Users of a small frozen tube cooler need a loose cover that traps still air, shows which places are taken and goes on one way round only. It rests on a flat ledge, z = 0, which reaches out to 123 x 105 mm. Inside that stands a deck, 119 x 100 mm at its foot with 13.5 mm corners, leaning in 2° and rising to z = 6.6. Midway along its front a rib 2.8 mm wide stands out 2.8 mm, up to z = 6.1. Tubes within 84 x 62 mm reach z = 12. Another cooler may stand on top, on four round feet at 78 x 56 mm centres, 12 mm across at the root, 10.4 mm at the tip and 3 mm proud; two loaded coolers weigh 14 N. The cover may rise to z = 45 and must lift with 5 N, even with some frost. It is wiped with 70% ethanol and used down to -20 °C. Yearly need: 20,000.

Seeing the tubes calls for a clear plastic, and -20 °C for a tough one, so this is polycarbonate, 2.2 mm thick, moulded in a polished tool.

The skirt clears the deck by 0.8 mm a side, so frost has room and only weight holds the lid. A tapered slot, 4.2 mm wide at the foot and 7.5 mm high, passes over the rib with about 0.7 mm a side. Turned round, the plain skirt lands on the rib. The slot opens downward, so the tool needs no slide, and a raised bridge leaves 5 mm of height above it instead of 3.5.

Above the shoulder a dome, 108 x 86 mm, rises to 34.5 mm. Its inside clears the tallest tube by 17 mm, and its sides give the hand a grip. The top is sunk 2.5 mm over 93 x 71 mm, so its border keeps the upper cooler's feet from sliding off. The feet stand close to that border, which keeps bending in the panel to about 3 MPa.

The part in CadQuery (millimetres):

```python
"""Lid."""

from math import radians, tan
import cadquery as cq

DRAFT = 2
DECK_L = 119
DECK_W = 100
DECK_R = 13.5
KEY_TAPER = 4
LID_H = 34.5
LID_WALL, LID_PLAY = 2.2, 0.8
SKIRT_H, SKIRT_EDGE, SKIRT_OUT = 11, 3, LID_PLAY + LID_WALL
DOME_L, DOME_W, DOME_R, DOME_EDGE, DOME_ROOT = 108, 86, 8, 3, 0.8
PANEL_L, PANEL_W, PANEL_R, PANEL_DEPTH, PANEL_DRAFT, PANEL_EDGE = 93, 71, 6, 2.5, 20, 1
BRIDGE_W, BRIDGE_H, BRIDGE_SLOPE, BRIDGE_EDGE = 13, 1.5, 50, 1
SLOT_W, SLOT_H, SLOT_R = 4.2, 7.5, 1.2
DIMPLE_D, DIMPLE_DEPTH = 12, 0.8
PIP_D, PIP_H = 1.5, 0.3
MARK_DEPTH = 0.15  # ejector rings
PANEL_MARK_D, PANEL_MARK_PITCH = 6.5, (38, 56.5)
SHOULDER_MARK_D, SHOULDER_MARK_PITCHES = 4, [(92, 93.5), (114, 57)]


def lean(height, angle=DRAFT):
    return height * tan(radians(angle))


def drafted(length, width, corner, z, height, inset=0, draft=DRAFT):
    """A block with round corners that narrows from z: upward, or downward for a negative height."""
    outline = cq.Sketch().rect(length - 2 * inset, width - 2 * inset).vertices().fillet(corner - inset)
    plane = cq.Plane(origin=(0, 0, z), xDir=(1, 0, 0), normal=(0, 0, height))
    return cq.Workplane(plane).placeSketch(outline).extrude(abs(height), taper=draft)


def inner_loop(body, z):
    """The innermost outline of the level face at z."""
    level = body.faces("|Z").filter(lambda face: abs(face.Center().z - z) < 0.01)
    return level.wires().sort(lambda loop: loop.Length())[0].edges()


def dimple(z):
    """The ball that sinks a gate below the level z."""
    ball = (DIMPLE_D**2 / 4 + DIMPLE_DEPTH**2) / (2 * DIMPLE_DEPTH)
    return cq.Workplane(origin=(0, 0, z + ball - DIMPLE_DEPTH)).sphere(ball)


def skirt_form(height, inset):
    skirt = drafted(DECK_L, DECK_W, DECK_R, 0, height - inset, inset - SKIRT_OUT)
    return inner_loop(skirt, height - inset).fillet(SKIRT_EDGE - inset)


def bridge_form(inset):
    """The raised stretch of the shoulder over the key."""
    rise = BRIDGE_H + SKIRT_EDGE
    base = BRIDGE_W + 2 * lean(rise, 90 - BRIDGE_SLOPE) - 2 * lean(inset, BRIDGE_SLOPE / 2)
    profile = cq.Sketch().trapezoid(base, rise, BRIDGE_SLOPE).vertices(">Y").fillet(BRIDGE_EDGE)
    return (
        cq.Workplane("XZ", origin=(0, 2 * LID_WALL - DOME_W / 2, SKIRT_H + BRIDGE_H - inset - rise / 2))
        .placeSketch(profile)
        .extrude(DECK_W / 2)
        .intersect(skirt_form(SKIRT_H + BRIDGE_H, inset))
    )


def lid_form(inset=0):
    """Skirt, shoulder, dome and sunken panel as one block; with an inset, the room inside."""
    shoulder, top = SKIRT_H - inset, LID_H - inset
    panel = top - PANEL_DEPTH
    form = skirt_form(SKIRT_H, inset).union(drafted(DOME_L, DOME_W, DOME_R, shoulder, top - shoulder, inset))
    form = inner_loop(form, top).fillet(DOME_EDGE - inset)
    form = inner_loop(form, shoulder).fillet(DOME_ROOT + inset)
    form = form.cut(
        drafted(PANEL_L, PANEL_W, PANEL_R, top, -PANEL_DEPTH, -lean(inset, 45 - PANEL_DRAFT / 2), PANEL_DRAFT)
    )
    form = inner_loop(form, panel).fillet(PANEL_EDGE + inset / 2)
    form = inner_loop(form, top).fillet(PANEL_EDGE)
    return form.cut(dimple(panel)).union(bridge_form(inset))


lid = lid_form().cut(lid_form(LID_WALL))

# key slot, with a rounded way in
slot = cq.Sketch().trapezoid(SLOT_W, SLOT_H, 90 - KEY_TAPER).vertices(">Y").fillet(SLOT_R)
lid = lid.cut(
    cq.Workplane("XZ", origin=(0, -DECK_W / 2, SLOT_H / 2)).placeSketch(slot).extrude(2 * SKIRT_OUT)
)
lid = lid.edges(
    cq.selectors.BoxSelector((-SLOT_W, -DECK_W / 2 - 2 * SKIRT_OUT, -0.1), (SLOT_W, -DECK_W / 2, 0.1))
).fillet(SLOT_R)

lid = lid.union(
    cq.Workplane(origin=(0, 0, LID_H - PANEL_DEPTH - DIMPLE_DEPTH)).circle(PIP_D / 2).extrude(PIP_H, both=True)
)

# ejector rings under the panel and the shoulder
lid = lid.cut(
    cq.Workplane(origin=(0, 0, LID_H - PANEL_DEPTH - LID_WALL))
    .rarray(*PANEL_MARK_PITCH, 3, 2)
    .circle(PANEL_MARK_D / 2)
    .extrude(MARK_DEPTH)
)
for pitch in SHOULDER_MARK_PITCHES:
    lid = lid.cut(
        cq.Workplane(origin=(0, 0, SKIRT_H - LID_WALL))
        .rarray(*pitch, 2, 2)
        .circle(SHOULDER_MARK_D / 2)
        .extrude(MARK_DEPTH)
    )

result = lid
```
